- Job: close the gap between floor and brush guard behind a robot vacuum's roller, so that dirt goes up into the roller and air does not leak in from behind.
- Datum: the floor, and the roller's axis 20 mm above it; the roller's radius is 21 mm.
- Guard: it rides on two skids, which hold its flat underside 3.6 mm above the floor. The roller's opening is 160 mm long and ends 16 mm behind the axis; the frame ends 28 mm behind.
- Four slots in that underside, 20 x 2 mm and 2.4 deep, go right through the frame and open toward the roller. They are centred 18.5 mm behind the axis, 20 and 60 mm to each side of the middle.
- Two cross bars, 28 mm each side of the middle, end 17 mm behind the axis and reach down to 2.4 mm.
- It drags over hard floor, carpet and thresholds at 0.3 m/s, forward and back.
- 100,000 a year.

A rigid edge would scratch the floor or stand clear of it, so the lip is a soft TPE blade, moulded in one piece with its fixings.

The blade starts under the frame, 17 to 20.5 mm behind the axis, and slopes forward to touch the floor. It thins from about 1.5 mm at the root to 0.6 mm at the tip, so the tip bends first. The slope meets the guard's cross bars exactly at their lower edge and passes beneath them. At its nearest point the blade stays 2.6 mm from the roller.

Unbent, the tip reaches 0.5 mm below the floor when the guard stands on its skids, so that the floor always bends the blade. If the tip only just reached the floor, a lip 0.2 mm short would leave a slit of 0.2 mm along its whole length; here the floor still bends such a lip by 0.3 mm.

It is 157 mm long, 1.5 mm short of the opening at each end. Four flat pegs, 19.9 x 1.9 mm, enter the guard's slots. They take the drag in both directions, so the adhesive only has to keep the lip up. The pegs are 2.2 mm high, so they end 0.2 mm below the frame's upper face. The slots are open there, so the adhesive goes on the lip's flat top round the pegs, about 400 mm².

The model, in CadQuery:

```python
"""Guard lip. z = 0 is the floor, +y points to the robot's rear, and the roller's axis lies at y = 30, z = 20."""

import cadquery as cq

ROLLER = (30, 20)
ROLLER_HALF = 80.5
Z_DECK_RIM = 6

Z_GUARD = 3.6
Z_TIP = -0.5  # the unbent tip; the floor bends it up to 0

y = ROLLER[0]
lip = (
    cq.Workplane("YZ", origin=(-ROLLER_HALF + 2, 0, 0))
    .polyline([(y + 13.5, Z_TIP), (y + 14.6, Z_TIP), (y + 20.5, 2.6), (y + 20.5, Z_GUARD), (y + 17, Z_GUARD), (y + 17, 2.4)])
    .close()
    .extrude(2 * (ROLLER_HALF - 2))
)
tabs = (
    cq.Workplane("XY", origin=(0, y + 18.5, Z_GUARD))
    .pushPoints([(x, 0) for x in (-60, -20, 20, 60)])
    .rect(19.9, 1.9)
    .extrude(Z_DECK_RIM - 0.2 - Z_GUARD)
)

result = lip.union(tabs)
```
